To hold down the dial of an indexing table, a flat needle cage of 100 x 135 x 4 mm lies in a well in the dial, 135.6 mm across, and a still flange sits above it; the part wanted is the cage's upper track, which must also take out the dial's vertical play with 0.01 mm of preload. From the well's floor the cage reaches to 4 mm and the flange's unhardened shoulder lies at 6.5 mm, a height that varies from table to table but can be gauged, and the flange's 100 mm hub, with a 0.6 mm radius at the shoulder, passes down through the middle. Grease comes outward along a groove in the shoulder and has to reach the cage's rim, a tilted dial presses up with about 10 kN on one side, and output is 600 tables a year.

Too many parts add up in this gap to hold it within 0.01 mm by tolerances. So the washer is the piece that gets adjusted: the gap over the cage is gauged on each table, and the washer is ground 0.01 mm thicker, nominally 2.51 mm. One grinding pass per table is affordable at 600 a year, and a new washer can take up wear later.

Needles run on its underside, so it is 100Cr6, turned, hardened to 60 HRC and ground. The shoulder backs it against the 10 kN.

The outside is 135 mm, as wide as the cage. That leaves 0.3 mm to the turning well, and grease from the groove passes down through this gap to the cage's rim. The bore is 100.2 mm, which slips over the hub. Its upper edge has a 0.8 mm chamfer, because a sharp edge would ride on the hub's 0.6 mm radius and tilt the washer.

The part in build123d (millimetres):

```python
"""Preload washer, the upper raceway of the dial's needle cage. Its top lies on z = 0, against the flange's shoulder, 6.5 mm above the well's floor. It is ground last, to the gauged gap, and so preloads the cage"""

import functools
from build123d import *

CENTRE_LAND_D = 135  # the washer's outside, as wide as the cage
PRELOAD_WASHER_BORE, PRELOAD_GAP, DIAL_PRELOAD = 100.2, 2.5, 0.01  # the washer is so much thicker than the gap over the cage
LEAD_IN = 0.8


def outline(*points, plane=Plane.XZ):
    """A closed profile; on XZ it is (radius, height), to be revolved. A third number rounds that corner."""
    with BuildSketch(plane) as profile:
        with BuildLine():
            Polyline(*[point[:2] for point in points], close=True)
        make_face()
        for u, v, radius in (point for point in points if len(point) == 3):
            fillet(profile.vertices().sort_by_distance((u, v, 0))[0], radius)
    return profile.sketch


def ring(bore, d, low, high, edge=0, lead_in=0):
    """The profile of a ring, with chamfers outside and in the bore."""
    rim = [(d / 2 - edge, low), (d / 2, low + edge), (d / 2, high - edge), (d / 2 - edge, high)] if edge else [(d / 2, low), (d / 2, high)]
    hole = [(bore / 2 + lead_in, high), (bore / 2, high - lead_in), (bore / 2, low + lead_in), (bore / 2 + lead_in, low)] if lead_in else [(bore / 2, high), (bore / 2, low)]
    return outline(*rim, *hole)


@functools.cache
def seat(d, depth, edge=LEAD_IN):
    """A bore down from z = 0, with its lead-in."""
    with BuildPart() as bore:
        revolve(outline((0, 0), (d / 2 + edge, 0), (d / 2, -edge), (d / 2, -depth), (0, -depth)), Axis.Z)
    return bore.part


PRELOAD_WASHER_T = PRELOAD_GAP + DIAL_PRELOAD

with BuildPart() as washer:
    revolve(ring(0, CENTRE_LAND_D, -PRELOAD_WASHER_T, 0), Axis.Z)
    add(seat(PRELOAD_WASHER_BORE, PRELOAD_WASHER_T), mode=Mode.SUBTRACT)

result = washer.part
```
